Our router has six small limit-switch boards, screwed to anodised or painted metal. Each needs a pad beneath it that keeps the solder joints from touching the metal: 1,800 pads a year.

Two M3 x 8 screws, 8.5 mm apart, go through board and pad into the metal, with thread lock. For four boards that is a tapped plate, 4 mm thick. The two Z boards lie on an aluminium profile, and their screws go into steel slot nuts, whose thread begins 0.3 mm below the profile's face and is 5 mm long. The slot runs under the pad along the line of the screws, and is 9.2 mm wide at its mouth. Take the point midway between them as the datum. The board is 1.6 mm thick. The switch's pins come through it and stand 1.4 mm out below; the nearest is 9.7 mm from the datum, along the line of the screws.

For setting, the board slides up to 1.5 mm each way, across that line, while the pad stays put. It must then lie flat and not creep loose. Each switch carries 12 V and a few milliamps.

With pins 1.4 mm long, a 3 mm pad leaves 1.6 mm of air between them and the metal. It also suits the screws: 8 - 1.6 - 3 leaves 3.4 mm of thread in a 4 mm plate, so no tip comes out behind. In the slot nuts 3.1 mm of it holds.

The pad is 16 x 11 mm. It ends 8 mm from the datum, short of the nearest pin, so the solder joints hang free beside it and the board lies flat. The 11 mm width supports the board on both sides of the screws wherever it is set. It also bridges the Z profile's slot, but rests there on only 0.9 mm at each side.

Acetal insulates, and is stiff enough to stay put under two M3 screws, if those over the slot are tightened to no more than 0.2 N m. Each then pulls with some 330 N, and the two narrow strips bear about 25 MPa; at 0.5 N m they would reach acetal's yield, about 65 MPa. Thread lock, not a hard pull, keeps the screws from working loose. The outline is flat, so a laser cuts it from 3 mm sheet, with two 3.4 mm holes and 1.5 mm corners. The pad is symmetrical and can't be fitted the wrong way round.

CAD program (FreeCAD, mm):

```python
"""Board pad. It keeps the board's solder joints off the metal; it lies about the middle between the two screws."""

import FreeCAD as App
import Part
from FreeCAD import Vector

CLEAR = {3: 3.4, 4: 4.5, 5: 5.5}
BOARD_ROW = 6.25
BOARD_HOLES = [(10.5, -BOARD_ROW), (19, -BOARD_ROW)]
PAD_L, PAD_W, PAD_T = 16, 11, 3

(first, _), (second, _) = BOARD_HOLES
pad = Part.makeBox(PAD_L, PAD_W, PAD_T, Vector(-PAD_L / 2, -PAD_W / 2, 0))
corners = [e for e in pad.Edges if abs(e.CenterOfMass.z - PAD_T / 2) < 1e-6]
pad = pad.makeFillet(1.5, corners)
for x in (-(second - first) / 2, (second - first) / 2):
    pad = pad.cut(Part.makeCylinder(CLEAR[3] / 2, PAD_T + 2, Vector(x, 0, -1)))

result = pad
Part.show(result)
```
